Under the flooded top cover of an underwater vehicle there is room for buoyancy. This piece fills the lower part of it.
- Lift: at least 130 g in fresh water, at 1.5 MPa.
- Datum: middle of the hull, x forward; z = 0 at the lid's top.
- Height: a flat layer lies above at z = 6.3, and this piece is bonded to it.
- Sides: the cover is round-ended about x = ±121, with an inside radius of 50.8 at z = 6.3 and more below.
- At x = −35 a socket with a 25 mm square flange passes through, on a raised pad 27 mm square.
- At x = −71.75 and −114.75 stand hexagons 16.6 across flats, on round pads of 20 mm.
- Trapped air must find its way from the cover's side to the socket, where it escapes.
- 2,000 a year.

Lift at depth asks for a foam that does not crush, so I take rigid closed-cell PVC of about 200 kg/m³. The room is flat, so a sheet cut on a steel-rule die does it, with no mould.

The sheet is 6 mm thick, which leaves 0.3 mm above the lid. Its half width of 50.4 mm follows the cover with 0.4 mm to spare at the tightest level. A 28 mm square opening clears the socket's flange and pad, and two 21 mm holes clear the hexagons, which are 19.2 mm over their corners. A slot 6 mm wide runs from the port edge into the square opening and lets the air out.

What remains is about 184 cm³. At 0.8 g of net lift per cm³ that gives 147 g.

The model, in build123d:

```python
"""Wide float. Here z = 0 is its underside, which lies 0.3 mm above the lid's top."""

from build123d import *

HALF = 121
RIB_PITCH = 21.5
FLOOR_RIBS = [132.5 - RIB_PITCH * k for k in range(13)]
SOCKET_X = -35
PROBE_X, VALVE_X = (FLOOR_RIBS[k] - RIB_PITCH / 2 for k in (9, 11))
WIDE_FLOAT = (6, 50.4)


def outline(points, plane=Plane.XZ):
    """A polygon; a point's third number is the radius of its corner."""
    with BuildSketch() as sketch:
        Polygon(*[point[:2] for point in points], align=None)
        for point in points:
            if len(point) > 2:
                fillet(sketch.vertices().sort_by_distance((*point[:2], 0))[0], point[2])
    face = sketch.face()
    return plane * (face if face.normal_at().Z > 0 else -face)


FLOAT_HOLES = [(PROBE_X, 21), (VALVE_X, 21)]  # place, diameter
FLOAT_VENT = [(3, 14), (14, 14, 3), (14, -14, 3)]  # half of the socket's room and of the way for the air


def float_edge(r):
    vent = [(FLOAT_VENT[0][0], r), *FLOAT_VENT]
    return [*[(i * (HALF + r), j * r, r - 0.1) for i, j in ((-1, 1), (-1, -1), (1, -1), (1, 1))],
            *[(SOCKET_X + x, *rest) for x, *rest in vent], *[(SOCKET_X - x, *rest) for x, *rest in reversed(vent)]]


def cover_float(thick, r):
    """Rigid foam, bonded under the cover, which it stiffens."""
    with BuildPart() as foam:
        extrude(outline(float_edge(r), Plane.XY), thick)
        for x, d in FLOAT_HOLES:
            with Locations((x, 0, 0)):
                Hole(d / 2)
    return foam.part


result = cover_float(*WIDE_FLOAT)
```
